Two small radars hang on a crossbar between the front legs of a spraying drone. At each end the bar has to be joined to a leg, and the joint must go on after the landing gear is fitted.

Datum: the leg's axis, where the bar's axis meets it at a right angle.

- Leg: aluminium tube, 20 mm outside, straight here.
- Bar: aluminium tube, 16 mm outside. It starts 11 mm from the datum and runs straight to 69 mm. Neither tube may be drilled at the joint.

The radars and their bracket weigh about 0.2 kg, with their centre about 25 mm below the middle of the bar, which itself lies 19 mm lower than the datum. A 3 g jolt therefore puts 3 N and, at worst, 0.13 N m of twist on each joint. There is vibration, mud, chemicals and a daily rinse.

Each drone has two such joints, so we need 6,000 joints a year.

Undrilled tubes have to be held by friction, and a joint fitted late has to open. So I split a tee along the plane of both axes. The two halves are the same piece turned over, so one mould makes all 12,000 a year.

PA6-GF30 is stiff enough to clamp and doesn't corrode. The walls are 2.5 mm round both tubes. Each half covers 38 mm of the leg and reaches 40 mm along the bar, so it grips 29 mm of it.

Two M3 screws sit in the corners of the tee, 17 mm from the leg's axis and 14 mm either side of the bar, and squeeze both tubes at once. Their lugs are 3.6 mm thick. Each half stops 0.4 mm short of the middle plane, so a 0.8 mm gap remains and the screws load the tubes, not the plastic faces.

The twist of 0.13 N m needs about 80 N of grip on the bar at a friction of 0.2, which two M3 screws give easily.

The model, in OpenSCAD:

```openscad
// Crossbar clamp. Half of a tee: the leg lies along y, the bar along x, the joint face toward -z.

$fn = 96;

M3_CLEAR = 3.4;
LEG_D = 20;
BAR_D = 16;
TEE_WALL = 2.5;
TEE_HALF = 19;
TEE_L = 40;
TEE_GAP = 0.4;
TEE_LUG = 4;
TEE_SCREW = [17, 14];
ALONG_X = [0, 90, 0];   // turn +z to +x
ALONG_Y = [-90, 0, 0];  // turn +z to +y
eps = 0.01;

// A rounded plate whose sides lean in by taper degrees.
module pad(width, length, radius, height, taper) {
    hull()
        for (x = [-1, 1], y = [-1, 1])
            translate([x * (width / 2 - radius), y * (length / 2 - radius), 0])
                cylinder(r1 = radius, r2 = radius - height * tan(taper), h = height);
}

module leg() {
    r = LEG_D / 2 + TEE_WALL;
    rotate(ALONG_Y)
        rotate_extrude()
            polygon([[0, -TEE_HALF - 1], [r, -TEE_HALF], [r, TEE_HALF], [0, TEE_HALF + 1]]);
}

module bar() {
    r = BAR_D / 2 + TEE_WALL;
    rotate(ALONG_X)
        rotate_extrude()
            polygon([[0, 0], [r, 0], [r, TEE_L], [0, TEE_L + 1]]);
}

module half() {
    difference() {
        union() {
            leg();
            bar();
            translate([TEE_SCREW[0] - 3.5, 0, 0])
                pad(16, 2 * TEE_HALF - 1, 4, TEE_LUG, 2);
        }

        // joint face
        translate([-2 * TEE_L, -2 * TEE_L, TEE_GAP - TEE_L])
            cube([4 * TEE_L, 4 * TEE_L, TEE_L]);

        rotate(ALONG_Y)
            cylinder(d = LEG_D, h = 3 * TEE_HALF, center = true);
        rotate(ALONG_X)
            cylinder(d = BAR_D, h = 2 * TEE_L);

        // screws
        for (side = [-1, 1])
            translate([TEE_SCREW[0], side * TEE_SCREW[1], 0])
                cylinder(d = M3_CLEAR, h = TEE_LUG + eps);
    }
}

half();
```
